This tube leads 40 mm balls from a launcher's fork into its throwing head. A stuck ball must be visible through it.

- Datum: pitch axis on the tube's axis; x to the right as seen from the front, y backward, z up.
- Fork: cheeks 53 mm apart. M3 screws with 4 mm shoulders on the pitch axis; an M4 stud at y = 14, right side, clamps the tube to the cheek.
- Tips 20° down, 30° up.
- Fork's ball rail: up to 2.4 mm wide, top at about z = -22, ending at y = 2.
- Head: 5 N, 62 mm ahead, with a 47.8 mm bore that starts at y = -13. It rolls 90° each way in a groove 53 mm across, from y = -24.65 to -28.35.
- The head's stop, 4 mm wide, stands on the right and reaches in to 21 mm radius from y = -32.4 to -38.4.
- Its 4 mm ball, on an 8 N spring at y = -26.5, must click every 45° and hold 0.1 N m.
- 20,000 a year.

Visibility and a bearing load in one piece point to clear polycarbonate, moulded with the parting at the flange and a slide at each side for the paddles and their holes. The bore is 42.9 mm at the rear and widens forward with its draft; the wall is about 2 mm.

- **Roll.** A flange 52.2 mm across and 3 mm thick turns in the head's groove. Five V-notches have 30° flanks: 8 N x tan 30° x 27.5 mm = 0.13 N m, plus friction. In front, half of the lip is cut away, and its two ends meet the head's stop at 90°.
- **Pitch.** Side paddles 4.5 mm thick hold threaded inserts for pivots and stud. A 10 mm round face stands 0.25 mm proud at the stud, so the clamp bears there.
- **Ball path.** The rear mouth slants 9°, cut back at the top. A square end 4 mm behind the axis would dip to z = 16.6 at 30° up, and the ball's top passes at about 18. A slot in the floor, 3 mm wide and flaring rearward, takes the fork's rail as the nose tips down.

The model, in FreeCAD:

```python
"""Barrel."""

import math
import FreeCAD as App
import Part
from FreeCAD import Vector

PATH_R = 21.5  # half the clear ball channel
DRAFT = 1
RIB_DRAFT = 0.6
SHUT_OFF = 3  # lean of an opening's edge, where the mould's core shuts on its cavity
M3_INSERT_HOLE, M4_INSERT_HOLE = 3.95, 4.95  # heat-set inserts: their knurls, 4.6 and 5.6 across, melt into the wall
CHEEK_X = 26.4
RUNWAY_SLOT_W, RUNWAY_SLOT_END = 3, -7.5  # in the barrel's floor
LOCK_AT = 14
LOCK_FACE_D, LOCK_FACE_X = 10, CHEEK_X + 0.05  # the stud draws this face against the cheek
TUBE_R, TUBE_FRONT, LIP_FRONT, MOUTH_SLANT = 23.7, -32, -36, 9
FLANGE_R = 26.1
FLANGE_FROM = -28
FLANGE_TO = -25
PADDLE_INNER_X, PADDLE_X, PADDLE_HALF, PADDLE_BACK, PADDLE_FRONT, PADDLE_NECK = 21.7, 26.2, 13, 19.5, -12, 15
ROLL_RANGE = 90
DETENT_STEP = 45
DETENT_D = 4
DETENT_DEPTH = 0.6
NOTCH_ANGLE = 30  # the flanks of the V-notches let the ball go at about 0.13 N m, plus friction
ROLL_STOP_T = 4
X_AXIS = Vector(1, 0, 0)


def tan(degrees):
    return math.tan(math.radians(degrees))


def polar(radius, degrees, about=(0, 0)):
    return (about[0] + radius * math.cos(math.radians(degrees)), about[1] + radius * math.sin(math.radians(degrees)))


def post(d, height, y, angle=RIB_DRAFT):
    """A drafted round boss or core pin along -y, or along +y if the height is negative: d across at y, widening to its end."""
    cone = Part.makeCone(d / 2, d / 2 + abs(height) * tan(angle), abs(height))
    cone.Placement = App.Placement(Vector(0, y, 0), App.Rotation(X_AXIS, 90 if height > 0 else -90))
    return cone


def span(a0, a1, b0, b1, y):
    """A rectangle between two corners, in x and z."""
    return Part.makePolygon([Vector(a, y, b) for a, b in ((a0, b0), (a1, b0), (a1, b1), (a0, b1), (a0, b0))])


def drafted_span(a0, a1, b0, b1, y, height, angle=DRAFT):
    """A block along -y with draft on every side: it narrows away from y, or widens if the angle is negative."""
    grow = -abs(height) * tan(angle)
    end = span(a0 - grow, a1 + grow, b0 - grow, b1 + grow, y - height)
    return Part.makeLoft([span(a0, a1, b0, b1, y), end], True, True)


def barrel_bore():
    return post(2 * PATH_R - 0.1, 4 - LIP_FRONT + 1, 4)


def runway_slot():
    """Takes the fork's rail as the barrel tips down; its sides lean, and lead the rail in"""
    return drafted_span(-RUNWAY_SLOT_W / 2, RUNWAY_SLOT_W / 2, -TUBE_R - 1, 1 - PATH_R,
                        RUNWAY_SLOT_END, RUNWAY_SLOT_END - 5, -SHUT_OFF)


def paddle_outline(x, grow=0):
    """The paddle's outline at x, grown on every side."""
    def arc(radius, start, end, about):
        return Part.Arc(*[Vector(x, *polar(radius, a, about)) for a in (start, (start + end) / 2, end)]).toShape()

    neck = PADDLE_NECK / 2 + grow
    corner = 4 + grow
    front, back, side = 4 + 4, PADDLE_BACK - 4, PADDLE_HALF - 4
    arcs = [
        arc(neck, 90, 270, (PADDLE_FRONT + PADDLE_NECK / 2, 0)),
        arc(corner, 180, 270, (front, -side)),
        arc(corner, 270, 360, (back, -side)),
        arc(corner, 0, 90, (back, side)),
        arc(corner, 90, 180, (front, side)),
    ]
    # the neck meets the blade in a sharp corner on each side
    between = [[Vector(x, 4 - grow, -neck)], [], [], [], [Vector(x, 4 - grow, neck)]]
    edges = []
    for this, following, points in zip(arcs, arcs[1:] + arcs[:1], between):
        edges.append(this)
        edges += Part.makePolygon([this.Vertexes[-1].Point] + points + [following.Vertexes[0].Point]).Edges
    return Part.Wire(edges)


notch_root = FLANGE_R - DETENT_DEPTH - DETENT_D / 2 * (1 / math.cos(math.radians(NOTCH_ANGLE)) - 1)

paddle_depth = PADDLE_X - PATH_R + 1
paddle = Part.makeLoft([paddle_outline(PADDLE_X), paddle_outline(PADDLE_X - paddle_depth, paddle_depth * tan(2))], True, True)
lean = 40 * tan(RIB_DRAFT)
paddle_inside = Part.Face(Part.makePolygon([
    Vector(PADDLE_INNER_X - lean, -40, -40),
    Vector(40, -40, -40),
    Vector(40, 40, -40),
    Vector(PADDLE_INNER_X + lean, 40, -40),
    Vector(PADDLE_INNER_X - lean, -40, -40),
])).extrude(Vector(0, 0, 80))
paddle = paddle.common(paddle_inside)

barrel = post(2 * TUBE_R, FLANGE_TO - 5, FLANGE_TO, -0.5)
slant = 40 * tan(MOUTH_SLANT)
barrel_mouth = Part.Face(Part.makePolygon([
    Vector(-40, -40, -40),
    Vector(-40, 0.5 + slant, -40),
    Vector(-40, 0.5 - slant, 40),
    Vector(-40, -40, 40),
    Vector(-40, -40, -40),
])).extrude(Vector(80, 0, 0))  # cut back above, for the upward pitch
barrel = barrel.common(barrel_mouth)
flange = post(2 * FLANGE_R, FLANGE_TO - FLANGE_FROM, FLANGE_TO, 0) if False else Part.makeCylinder(
    FLANGE_R, FLANGE_TO - FLANGE_FROM, Vector(0, FLANGE_FROM, 0), Vector(0, 1, 0))
lip = post(2 * TUBE_R, FLANGE_FROM - LIP_FRONT, FLANGE_FROM, -DRAFT)
barrel = barrel.multiFuse([flange, lip]).removeSplitter()

# V-notches of the detent
notch_points = [polar(0, 0), polar(DETENT_D, NOTCH_ANGLE - 90), polar(DETENT_D, 90 - NOTCH_ANGLE), polar(0, 0)]
notch = Part.Face(Part.makePolygon([Vector(notch_root + a, FLANGE_TO, b) for a, b in notch_points]))
notch = notch.extrude(Vector(0, FLANGE_FROM - FLANGE_TO, 0))
for i in range(2 * ROLL_RANGE // DETENT_STEP + 1):
    barrel = barrel.cut(notch.rotated(Vector(0, 0, 0), Vector(0, -1, 0), i * DETENT_STEP))

# the lip that is left stops the roll
relief = drafted_span(-ROLL_STOP_T / 2, 30, -30, 30, TUBE_FRONT, TUBE_FRONT - LIP_FRONT + 1, -RIB_DRAFT)
barrel = barrel.cut(relief)

barrel = barrel.multiFuse([paddle, paddle.mirror(Vector(0, 0, 0), X_AXIS)]).removeSplitter()
barrel = barrel.cut(barrel_bore()).cut(runway_slot())
barrel = barrel.cut(Part.makeCylinder(M3_INSERT_HOLE / 2, 2 * PADDLE_X, Vector(-PADDLE_X, 0, 0), X_AXIS))
barrel = barrel.fuse(Part.makeCylinder(LOCK_FACE_D / 2, 1, Vector(LOCK_FACE_X - 1, LOCK_AT, 0), X_AXIS)).removeSplitter()
barrel = barrel.cut(Part.makeCylinder(M4_INSERT_HOLE / 2, LOCK_FACE_X, Vector(0, LOCK_AT, 0), X_AXIS))

result = barrel.removeSplitter()
Part.show(result)
```
